The cap over a small servo's output also holds its main bearing. Eight servos go into each robot: 80,000 caps a year.

Datum: the output's axis, z = 0 on the flat step where the cap stands.

- A locating collar on the step is 1.5 mm high and 22.5 mm wide, round in front and straight-sided toward the rear.
- 9.4 mm behind the axis the case rises as a wall to z = 10.95. The cap's top must be level with it.
- The output gear, 19.6 mm across, turns inside up to z = 3.
- The bearing, 8 x 16 x 5 mm, stands from z = 4.4 to 9.4. An 8 mm hub passes out through the top.
- A turning disc's face, 22.8 mm across, runs 0.05 mm above the top.

At full torque the bearing pushes sideways with 53 N. A leaning body pulls it outward with 50 N, while the disc presses on the top's edge with 61 N. Grease inside; it's never opened again.

A bearing seat, a running face and a gear cover in one piece, 80,000 times a year, calls for injection moulding. ABS holds the size, and it welds to the case by ultrasound, which suits a servo that stays shut. Ester oils and some mineral greases crack ABS under lasting stress, and the pressed bearing keeps its ring stressed, so the grease must be one that its maker approves for ABS, such as a PAO grease.

The outside is 25.2 mm wide with a 1.3 mm wall, so it slips over the collar with 0.05 mm a side. The rear is open, because the case's own wall closes it. A flat rim would touch the step over its whole 1.3 mm and melt slowly and in patches, so a pointed ridge, 60 degrees and 0.3 mm high, runs along its middle and melts first. The weld is pressed down by that height, until the top is level with the case's wall.

The bearing sits in a ring with a wall of about 1.15 mm. Four small ribs bite 0.11 mm into its fit and take up moulding scatter. A lip about 1.5 mm thick above it takes the outward pull; the shear there is 50 / (π x 16 x 1.55), about 0.6 MPa. The hub has an 8.6 mm hole.

The top edge is rounded by only 1 mm, which leaves a flat of nearly 23 mm for the disc.

CAD program (CadQuery, mm):

```python
"""Servo cap. Here z = 0 is the middle of the servo, so the step where the cap stands, the brief's z = 0, lies at z = 14. The rear is toward -y."""

import math
import cadquery as cq

P = 10  # pitch
DRAFT = 0.6
RIB, CRUSH = 1, 0.11  # a grip rib's width, and how far it stands into what it grips
SERVO_FACE = 24.95
SERVO_STEP = 14
SERVO_RISER = -9.4
CAP_R = 12.6
CAP_WALL = 1.3
RIDGE = 0.3  # height of the pointed ridge under the rim, which ultrasound melts
GEAR_LEVELS = (4.3, 6, 8.6), (6.3, 8.3, 11.9), (8.7, 11.5, 17.3), (12, 17, 18.4)  # wheel from, wheel to, pinion or shoulder to
BEARING = 8, 16, 5  # 688


def tongue(r, rear, end):
    """Round about the z axis, square at its rear; it narrows on its way up from the step."""
    return (
        cq.Workplane("XY", origin=(0, 0, SERVO_STEP))
        .moveTo(r, rear)
        .lineTo(r, 0)
        .threePointArc((0, r), (-r, 0))
        .lineTo(-r, rear)
        .close()
        .extrude(end - SERVO_STEP, taper=DRAFT)
    )


def turned(*points):
    """A solid of revolution about z through (radius, z) points."""
    return cq.Workplane("XZ").polyline(points).close().revolve(360, (0, 0), (0, 1))


seat = GEAR_LEVELS[3][2]
top = seat + BEARING[2]

# round the bearing's seat
seat_r = (BEARING[1] + 2.3) / 2
room = (
    tongue(CAP_R - CAP_WALL, -3 * P, top)
    .cut(turned((0, seat), (seat_r - BEARING[2] * math.tan(math.radians(DRAFT)), seat), (seat_r, top), (0, top)))
    .faces(">Z")
    .edges()
    .fillet(CAP_WALL / 2)
)

rear = SERVO_RISER + 0.05
mouth = (
    cq.Workplane("XY", origin=(0, 0, SERVO_STEP))
    .center(0, (rear + 2 * P) / 2)
    .rect(4 * P, 2 * P - rear)
    .extrude(SERVO_FACE + 1 - SERVO_STEP, taper=DRAFT)
)

bore = turned(
    (0, seat),
    (BEARING[1] / 2 + 0.3, seat),
    (BEARING[1] / 2 + 0.02, seat + 0.3),
    (BEARING[1] / 2 - 0.025, top),
    (6.8, top),
    (6.8, top + 0.3),
    (BEARING[0] / 2 + 0.3, top + 0.3),
    (BEARING[0] / 2 + 0.3, SERVO_FACE),
    (0, SERVO_FACE),
)

# Four grip ribs in the seat; each runs out in a lead-in
r, lead = RIB / 2, 1.2
rib = turned((0, top), (r, top), (r, seat + lead), (0.1, seat), (0, seat)).val()
ribs = (
    cq.Workplane("XY")
    .polarArray(BEARING[1] / 2 - CRUSH + r, 45, 360, 4)
    .eachpoint(lambda place: rib.moved(place))
)

# The ridge, 60 degrees, along the middle of the rim: round the front, then straight toward the rear
middle, half = CAP_R - CAP_WALL / 2, RIDGE * math.tan(math.radians(30))
ridge = (middle - half, SERVO_STEP), (middle, SERVO_STEP - RIDGE), (middle + half, SERVO_STEP)
front_ridge = cq.Workplane("XZ").polyline(ridge).close().revolve(180, (0, 0), (0, 1))
side_ridge = cq.Workplane("XZ").polyline(ridge).close().extrude(-SERVO_RISER - 0.4)

result = (
    tongue(CAP_R, -2 * P, SERVO_FACE)
    .faces(">Z")
    .edges()
    .fillet(1)
    .cut(room)
    .intersect(mouth)
    .cut(bore)
    .union(ribs)
    .union(front_ridge)
    .union(side_ridge)
    .union(side_ridge.mirror("YZ"))
)
```
